Under the tail of a small robot a loose 10 mm steel ball rolls on the table, and this part keeps it in place and lets it be taken out for cleaning. Measured from the ball's contact point, the case's flat underside is 8 mm up, with holes for 2 mm screws 9.5 mm ahead and behind. A sprung pad above the ball rests its 12.4 mm flange on the part at that height with 0.42 N, and the ball can rise 1.6 mm against it. The robot crosses paper edges of 1 mm, is often lifted off the table, and 50,000 are built a year.

The ball rubs on its cage whenever the robot moves, so the material is acetal, which slides on steel without oil. It is moulded as a ring with two ears, 1.6 mm thick, for the screws.

Inside, the ring leaves 0.2 mm round the ball at its middle, enough to roll freely and to let some lint through. A lip at the bottom narrows to 9.2 mm. When the robot is lifted the ball sinks about 0.3 mm and hangs there.

The ring ends 2.2 mm above the table, so it passes a 1 mm edge with room to spare, and its outer edge is chamfered by 1 mm to ride over anything higher. Its top is flat and 13.2 mm across with a 10.5 mm hole, which leaves a seat about 1 mm wide for the pad's flange. The ball can still rise through the hole.

The part in CadQuery (millimetres):

```python
"""Ball cage. z = 0 is the table and the robot's front looks toward -y; the ball touches the table at x = 0, y = 29, not at the origin."""

import math
import cadquery as cq

DRAFT = 0.6
SLOPE = math.tan(math.radians(DRAFT))
PLAY = 0.2  # round the ball
UNDER = 8
CLEAR = 2.3
WEB = 1.6
BALL_D = 10
REAR_BALL = 29
SEAT_R = BALL_D / 2 + PLAY
CAGE_D, CAGE_FOOT, CAGE_LIP, CAGE_EAR = 13.2, 2.2, 9.2, 9.5
CAGE_SCREWS = [(0, REAR_BALL - CAGE_EAR), (0, REAR_BALL + CAGE_EAR)]


def turned(profile, y):
    """Revolves a profile of (radius, height) about the vertical through (0, y)."""
    return cq.Workplane("XZ", origin=(0, y, 0)).polyline(profile).close().revolve(360, (0, 0), (0, 1))


def ball_cup(body, y, top):
    """A ring whose lip keeps a ball in."""
    foot_r = CAGE_D / 2 - SLOPE * (top - CAGE_FOOT)
    ring = turned([(0, CAGE_FOOT), (foot_r, CAGE_FOOT), (CAGE_D / 2, top), (0, top)], y)
    bevel = turned([(CAGE_D / 2 - 1, CAGE_FOOT), (CAGE_D / 2, CAGE_FOOT), (CAGE_D / 2, CAGE_FOOT + 1)], y)
    middle = BALL_D / 2
    seat = turned(
        [
            (0, CAGE_FOOT),
            (CAGE_LIP / 2, CAGE_FOOT),
            (CAGE_LIP / 2, CAGE_FOOT + 0.5),
            (SEAT_R - 0.1, middle - 1.1),
            (SEAT_R, middle),
            (SEAT_R + 0.04, top),
            (0, top),
        ],
        y,
    )
    return body.union(ring).cut(bevel).cut(seat)


cage = (
    cq.Workplane("XY", origin=(0, REAR_BALL, UNDER - WEB))
    .slot2D(2 * CAGE_EAR + 5.6, 5.6, 90)
    .extrude(WEB)
)
cage = ball_cup(cage, REAR_BALL, UNDER)
cage = cage.faces(">Z").workplane(origin=(0, 0, UNDER)).pushPoints(CAGE_SCREWS).hole(CLEAR)

result = cage
```
